- Connects a swinging carrier to a solenoid's link.
- Datum: the carrier's rear face, on the pin's axis; distances run to the rear.
- Carrier: aluminium, 6 mm thick, with a 6 mm hole for a permanent seat.
- Link: bronze, 2 mm thick, starting at 17.9 mm, with a 4.0 mm eye in which it must turn freely.
- A frame plate lies from 2.2 to 5.4 mm. The pin moves 2.6 mm across an 11 mm wide notch in it.
- The solenoid plunger's end comes within 4.3 mm of the axis, at the link's height.
- Pull: up to 98 N, sideways, at the link.
- The link must come off for service. Greased, inside a cover.
- Need: 800 yearly.

The pin is a cantilever, so the carrier end decides its size. The link pulls 18.9 mm from the carrier's face: 98 × 18.9 = 1.85 N m. At the 6.03 mm press seat that gives about 86 MPa, well within stainless 303.

Behind the seat the body grows to 7 mm. Its shoulder rests on the carrier and sets the depth. This diameter passes the notch with about 0.7 mm on each side through the swing, and the plunger with 0.8 mm.

The link turns on a 3.95 mm journal, 2.4 mm long, which gives it 0.2 mm of play at each face. An E-clip in a 3.2 mm groove keeps it on and comes off by hand tool. All steps are round and on one axis, so the pin is simply turned from bar and passivated.

The model, in CadQuery:

```python
"""Link pin. Pressed into the carrier, it reaches through the rear frame to the link.

z runs to the rear along the pin's axis; the carrier's rear face, the brief's datum, lies at z = 29."""

import cadquery as cq

SMALL_EDGE = 0.3
PRESS = 0.03
CARRIER_Z = 23
CARRIER_T = 6
MOTOR_FACE = CARRIER_Z + CARRIER_T
PIVOT_PLAY = 0.1
PIVOT_FLANGE_T = 2
SOLENOID_H = 27
LINK_T = 2
LINK_PLAY = 0.05
LINK_END_PLAY = 0.2
LINK_PIN_D, LINK_PIN_BODY_D, LINK_JOURNAL_D = 6, 7, 4
E_GROOVE_D = 3.2
E_GROOVE_W = 0.7
FRAME_T = 3.2
FRAME_Z = MOTOR_FACE + 2 * PIVOT_PLAY + PIVOT_FLANGE_T
FRAME_REAR = FRAME_Z + FRAME_T
SOLENOID_Z = FRAME_REAR + SOLENOID_H / 2
LINK_Z = SOLENOID_Z - LINK_T / 2
E_CLIP_Z = LINK_Z + LINK_T + LINK_END_PLAY

LINK_PIN_END = E_CLIP_Z + E_GROOVE_W + 1.5

journal = LINK_JOURNAL_D - LINK_PLAY
pin = (
    cq.Workplane("XY", origin=(0, 0, CARRIER_Z))
    .circle((LINK_PIN_D + PRESS) / 2)
    .extrude(CARRIER_T)
    .faces(">Z")
    .workplane()
    .circle(LINK_PIN_BODY_D / 2)
    .extrude(LINK_Z - LINK_END_PLAY - MOTOR_FACE)
    .faces(">Z")
    .workplane()
    .circle(journal / 2)
    .extrude(E_CLIP_Z - (LINK_Z - LINK_END_PLAY))
    .faces(">Z")
    .workplane()
    .circle(E_GROOVE_D / 2)
    .extrude(E_GROOVE_W)
    .faces(">Z")
    .workplane()
    .circle(journal / 2)
    .extrude(LINK_PIN_END - (E_CLIP_Z + E_GROOVE_W))
    .faces("<Z or >Z")
    .edges()
    .chamfer(SMALL_EDGE)
)

result = pin
```
